Where the lead leaves an RC servo, dust and splashes must stay out, and a tug must not reach the solder joints. Design the piece that fills the gap. Heights in mm from the servo's underside.

- Notch in the end wall: 6.2 wide, from 2.4 up to the joint at 6.0. The wall is 1.05 thick in the middle, with a 9.3 radius inside and a slight bow outside.
- The upper case closes the notch. Its lip reaches down to 5.1 just inside the wall, and a seal ring of 0.5 cord runs in a 0.65 chamfer at the wall's top inner edge.
- Lead: three round cores of 1.3 side by side at 1.5 pitch, joined by thin webs, centre at 3.9.
- Inside, the circuit board ends 1.75 short of the middle of the wall; it lies from 1.9 to 2.7.
- The lead is threaded through before the case is closed.
- Oil and grease are about.
- 1,500 servos a year, one lead each.

One soft piece can seal the notch and grip the lead if the case squeezes it. It is moulded in NBR, which stands grease, and a side core forms the way for the lead.

The waist is 7.0 mm wide and 4.0 mm high when free, against a notch of 6.2 × 3.6 mm. Closing the case presses it by about a tenth each way, onto the lead. The way through it follows the three cores and their webs at their own size, so that squeeze becomes grip.

On each side of the wall it widens by 1.0 mm past the notch's edges: 1.6 mm thick inside and 1.4 mm outside, in the middle. The inner flange takes a pull, the outer one a push.

The inner flange needs its 1.6 mm for a tug: its face is flat and the wall is curved, so beside the waist it is 0.9 mm thick. With 1.2 mm in the middle it would have only 0.5 mm there and run out to nothing at its ends. It stops 0.15 mm short of the board.

The top is cut away under the case's lip and bevelled to carry on the seal ring's groove, so the ring runs across the grommet without a step.

CAD program (build123d, mm):

```python
"""Grommet. Drawn free: the notch squeezes it by a tenth each way, onto the lead. A flange on each side of the wall takes pull and push."""

from build123d import *

LENGTH = 40.8
WIDTH = 21
BOW_R, CORNER_R = 50, 0.8
LOW_SEAM = 6
ROOM_L = 38.7
ROOM_W = 18.6
LIP_H = 0.9
SEAL_GROOVE = 0.65
LEAD_Z = 3.9
LEAD_D = 1.3
LEAD_PITCH = 1.5
NOTCH_W, NOTCH_Z = 6.2, 2.4
GROMMET_LIP, GROMMET_FLANGE, GROMMET_TAIL, GROMMET_R, GROMMET_SQUEEZE, LEAD_WEB = 1, 1.6, 1.4, 0.5, 0.4, 0.4


def level(z):
    return Plane.XY.offset(z)


def bowed(length, bow_r, corner_r):
    """Straight sides and bowed ends."""
    with BuildSketch() as plan:
        Rectangle(length + 1, WIDTH)
        for side in (-1, 1):
            with Locations((side * (length / 2 - bow_r), 0)):
                Circle(bow_r, mode=Mode.INTERSECT)
        fillet([v for v in plan.vertices() if abs(v.Y) > 1], corner_r)
    return plan.sketch


def case_plan():
    return bowed(LENGTH, BOW_R, CORNER_R)


def room_plan(inset=0):
    with BuildSketch() as plan:
        SlotOverall(ROOM_L - 2 * inset, ROOM_W - 2 * inset)
    return plan.sketch


def band(x0, x1, width):
    with BuildSketch() as plan:
        with Locations(((x0 + x1) / 2, 0)):
            Rectangle(x1 - x0, width)
    return plan.sketch


def lead_way_plan():
    """Section of the flat three-core lead."""
    with BuildSketch() as plan:
        Rectangle(2 * LEAD_PITCH, LEAD_WEB)
        with GridLocations(LEAD_PITCH, 0, 3, 1):
            Circle(LEAD_D / 2)
    return plan.sketch


wall_in, wall_out, foot = ROOM_L / 2, LENGTH / 2, NOTCH_Z - GROMMET_SQUEEZE
with BuildPart() as grommet:
    with BuildSketch(level(foot)) as plan:
        add(band(wall_in - GROMMET_FLANGE, wall_out + GROMMET_TAIL, NOTCH_W + 2 * GROMMET_LIP))
        fillet(plan.vertices(), GROMMET_R)
        add(case_plan() - room_plan() - band(0, LENGTH, NOTCH_W + 2 * GROMMET_SQUEEZE), mode=Mode.SUBTRACT)
    extrude(amount=LOW_SEAM - foot)
    extrude(level(LOW_SEAM - LIP_H) * room_plan(), LIP_H, mode=Mode.SUBTRACT)
    extrude(level(LOW_SEAM) * room_plan(-SEAL_GROOVE), -SEAL_GROOVE, taper=45, mode=Mode.SUBTRACT)
    extrude(Plane.YZ * Pos(0, LEAD_Z) * lead_way_plan(), LENGTH, mode=Mode.SUBTRACT)

result = grommet.part
```
